All leads of an industrial robot enter through one removable plate on the back of its painted cast base. Heights count from the base's sole, widths from the centreline. The opening is 208 mm wide, from 28 to 283 mm high; the machine has eight M6 threads round it, at ±114 mm and heights of 20, 113, 206 and 299 mm, and its face ends at 315 mm.

The plate carries two power sockets with M50 and M40 barrels and lock nuts, whose plugs are 62 and 52 mm across; two M25 × 1.5 signal sockets; three M16 × 1.5 air ports; and a 32 mm battery holder with two M4 screws. Inside hang a circuit board on an 84 × 64 mm hole pattern and a cable tray on three M5 screws. It must also earth the machine and the cable screens. 120 a year, in damp, dusty halls.

Earthing settles the finish: the plate is zinc plated, not painted, so sockets, board spacers and an M6 earth stud all touch conducting metal. That alone would not earth the machine: paint on the casting's face would part it from the plate, and the eight screws, set with threadlocker, are no sure path. So the base's designer is asked to have the 244 × 303 mm under the plate masked before the casting is painted, and zinc bears on bare iron. That face is thinly coated with contact grease before the plate is screwed on, or damp would rust the joint and spoil the path. The grease stays clear of the eight threads, where it would keep the threadlocker from holding. Flat S235 sheet does the job, and one laser program cuts the outline and large openings.

At 4 mm thick, the sheet takes the M25 and M16 fine threads directly, with 2.7 turns each, which saves nuts on five fittings. The two power sockets stand in plain holes of 50.6 and 40.6 mm and use their own nuts.

The outline, 244 × 303 mm, covers the opening and stays inside the casting's face. The power sockets' centres are 76 mm apart, which leaves 19 mm between their plugs for fingers. The board hangs in the upper corner, the battery holder sits low on the other side, and the tray's three threads lie near the bottom, where the harness leaves.

The part in CadQuery (millimetres):

```python
"""Connector plate, drawn lying flat: x is the width from the centreline, y the height from the base's sole, and z counts outward from the casting's face."""

import cadquery as cq

CLEARANCE = {6: 6.6}

PANEL_THICK = 4
PANEL_BOLTS = [(x, z) for x in (-114, 114) for z in (20, 113, 206, 299)]
PANEL_SOCKETS = {"Power": ((-12, 122), 50), "Encoder": ((58, 186), 25), "User": ((-72, 182), 25), "Wrist power": ((-75, 80), 40)}
POWER_SOCKETS = ("Power", "Wrist power")  # these stand in plain holes, with a lock nut
AIR_INLET, SPARE_PORTS, EARTH_STUD = (11, 230), [(10, 183), (-36, 181)], (42, 40)
BATTERY_BOARD, BATTERY_AT = (92, 72), (-53, 242)
HOLDER_SPOT = (60, 88)
HOLDER_D = 32
HOLDER_BOLTS = [(17, 17), (-17, -17)]
TRAY_Z = 36
TRAY_BOLTS = [(-22, -29), (0, -19), (22, -29)]

# Zinc plated; its back earths the machine, on bare iron that is masked from the base's paint and thinly coated with contact grease
part = (
    cq.Workplane("XY")
    .box(244, 303, PANEL_THICK, centered=(True, False, False))
    .translate((0, 8, 0))
    .edges("|Z")
    .fillet(4)
)

# Panel bolts, tool holder, air ports, earth stud and tray bolts
part = (
    part.faces(">Z")
    .workplane(origin=(0, 0, 0))
    .pushPoints(PANEL_BOLTS)
    .hole(CLEARANCE[6])
    .pushPoints([HOLDER_SPOT])
    .hole(HOLDER_D + 0.6)
    .pushPoints([AIR_INLET, *SPARE_PORTS])
    .hole(16)
    .pushPoints([EARTH_STUD])
    .hole(6)
    .pushPoints([(x, TRAY_Z - v) for x, v in TRAY_BOLTS])
    .hole(5)
)

for name, (at, m) in PANEL_SOCKETS.items():
    d = m + 0.6 if name in POWER_SOCKETS else m
    part = part.faces(">Z").workplane(origin=(*at, 0)).hole(d)

part = part.faces(">Z").workplane(origin=(*HOLDER_SPOT, 0)).pushPoints(HOLDER_BOLTS).hole(4)

part = (
    part.faces(">Z")
    .workplane(origin=(*BATTERY_AT, 0))
    .rarray(BATTERY_BOARD[0] - 8, BATTERY_BOARD[1] - 8, 2, 2)
    .hole(4.2)
)

result = part
```
